Chips must stay out of the middle of a three-jaw gripper, and a loose centre tube must be kept in; this lid does both, with bar stock of up to 28 mm passing through it. It sits in a recess 82 mm across and 3.5 deep with M5 threads at radius 32 (60, 180 and 300 degrees), and from the recess floor the tube, 35.85 mm outside and 32 inside, ends at height 3.3, while a wedge below rises to 0.3 mm short of the floor. Jaws at 0, 120 and 240 degrees slide under it with necks 17.9 mm wide and 3.25 high that come in to radius 26, their finger pads rise to 6.35 mm from radius 40 outward, and the only load is the drag of a seal on the tube; 400 a year.

With almost no load, the jaws and the tube decide the shape. The lid is 6061-T6, turned and parted from bar, drilled, channelled from below and hard anodised.

It is 5 mm thick and so stands 1.5 mm proud of the recess, still below the finger pads. Three channels, 20 mm wide and 3.5 deep, let the jaws' necks pass, with 0.25 mm above them and 1.5 mm of roof left. The rim would reach radius 40.9, but the closed pads come in to 40. So three flats are cut at 39.5, which leaves 0.5 mm.

A 36 mm counterbore, 3.5 deep, centres the tube and leaves it 0.2 mm of end play, so that the screws clamp the lid and not the tube. Above it the bore is 32 mm, flush with the tube, with a 1.2 mm chamfer to lead bar stock in. The M5 heads are countersunk, so nothing stands up between the fingers.

The model, in CadQuery:

```python
"""Top cover."""

from math import cos, radians, sin
import cadquery as cq

BORE_D = 32
FLANK_ANGLES = (60, 180, 300)
PILOT_PLAY = 0.2  # 0.12 is left after hard anodising
LEAD = 0.5  # lead-in chamfers
SMALL_LEAD = 0.3
CLEAR = {4: 4.5, 5: 5.5, 10: 11}
FOOT_W = 32
COVER_D, COVER_T, COVER_PROUD, COVER_FLAT_R, COVER_CHAMFER = 82, 5, 1.5, 39.5, 1.2
COVER_SCREW_R = 32
COVER_SINK_D = 11.4
CHANNEL_W, CHANNEL_R, CHANNEL_CORNER = 20, 20.5, 3.5  # over the jaws' noses
TUBE_D = 36


def polar(r, angle):
    return (r * cos(radians(angle)), r * sin(radians(angle)))


rim, tube, bore = (COVER_D - PILOT_PLAY) / 2, TUBE_D / 2, BORE_D / 2
sunk = COVER_T - COVER_PROUD
cover = (
    cq.Workplane("XZ")
    .polyline([
        (tube + SMALL_LEAD, 0), (rim - LEAD, 0), (rim, LEAD), (rim, COVER_T - SMALL_LEAD), (rim - SMALL_LEAD, COVER_T),
        (bore + COVER_CHAMFER, COVER_T), (bore, COVER_T - COVER_CHAMFER), (bore, sunk), (tube, sunk),
        (tube, SMALL_LEAD),
    ])
    .close()
    .revolve(360, (0, 0, 0), (0, 1, 0))
)

# flats in front of the jaws' pads
flats = (
    cq.Workplane("XY")
    .polarArray(COVER_FLAT_R + COVER_T / 2, 0, 360, 3)
    .rect(COVER_T, FOOT_W)
    .extrude(COVER_T)
)

# channels over the jaws' noses
channels = (
    cq.Workplane("XY")
    .polarArray(CHANNEL_R + rim / 2, 0, 360, 3)
    .rect(rim, CHANNEL_W)
    .extrude(sunk)
    .edges("|Z")
    .fillet(CHANNEL_CORNER)
)

cover = (
    cover.cut(flats)
    .cut(channels)
    .faces(">Z")
    .workplane(origin=(0, 0, COVER_T))
    .pushPoints([polar(COVER_SCREW_R, angle) for angle in FLANK_ANGLES])
    .cskHole(CLEAR[5], COVER_SINK_D, 90)
)

result = cover
```
